- Upper plate of a drone's payload mount: fixed to a hanger above, with the sensor's carrier on soft mounts below.
- Datum: plate centre, x across, y aft.
- Hanger: a box rim, 72 x 104 mm, with M3 threads at (±31.5, ±47.5). Its own screws, inside at (±20, ±33), must stay within reach from below.
- Soft mounts: four, 10 mm in diameter, with M3 threads, at (±42, ±73).
- Two 6 mm safety pins rise from the carrier at (45.5, -59) and (-45.5, 59). Their 15 mm heads must catch on this plate if the mounts tear, yet the pins sway 2 mm freely in flight.
- The sensor's leads pass at (0, -70) in a grommet with a 12 mm seat, made for 1.5 mm sheet.
- Hard landing: 1.35 kg of sensor and carrier at 31 g, should the mounts bottom.
- 100 a year.

All the interfaces lie in one plane, so this is a flat plate: 6061-T6 sheet, laser-cut and anodised, 110 x 160 mm.

Thickness comes from the landing. If the mounts bottom, 1.35 kg at 31 g is about 410 N, half of it at each end. The soft mounts sit 25.5 mm beyond the hanger's screws, which gives 5.2 N m across the plate there. At 1.5 mm, less two screw holes, that is about 135 MPa. A 1 mm plate would reach some 304 MPa and yield.

A 56 x 86 mm window leaves the hanger's screws within reach and saves mass. The strips beside it, 54 mm wide together, would see up to 258 MPa if the hanger's rim gave them no support, against a yield near 275.

The pins pass through 11 mm holes: 2.5 mm of sway all round, yet too small for their 15 mm heads. Screw holes are 3.4 mm, and the leads' grommet snaps into a 12 mm hole.

The part in OpenSCAD (millimetres):

```openscad
// Mount plate.

$fn = 96;

CLEAR_3 = 3.4;    // ISO 273 clearance hole
GROMMET_D = 12;
HANGER_INSERTS = [for (sx = [1, -1], sy = [1, -1]) [sx * 31.5, sy * 47.5]];
MOUNT = [110, 160];
MOUNT_T = 1.5;
DAMPERS = [for (sx = [1, -1], sy = [1, -1]) [sx * 42, sy * 73]];
MOUNT_LEAD_AT = [0, -70];
CATCHES = [for (s = [1, -1]) [s * 45.5, -s * 59]];    // the carrier's safety pins
CATCH_HOLE = 11;


module rounded_rectangle(size, r) {
    offset(r = r)
        square([size[0] - 2 * r, size[1] - 2 * r], center = true);
}

module circles(spots, d) {
    for (at = spots)
        translate(at)
            circle(d = d);
}

module mount_plate_flat() {
    difference() {
        rounded_rectangle(MOUNT, 7);
        rounded_rectangle([56, 86], 6);
        circles(concat(DAMPERS, HANGER_INSERTS), CLEAR_3);
        circles([MOUNT_LEAD_AT], GROMMET_D);
        circles(CATCHES, CATCH_HOLE);
    }
}


linear_extrude(height = MOUNT_T)
    mount_plate_flat();
```
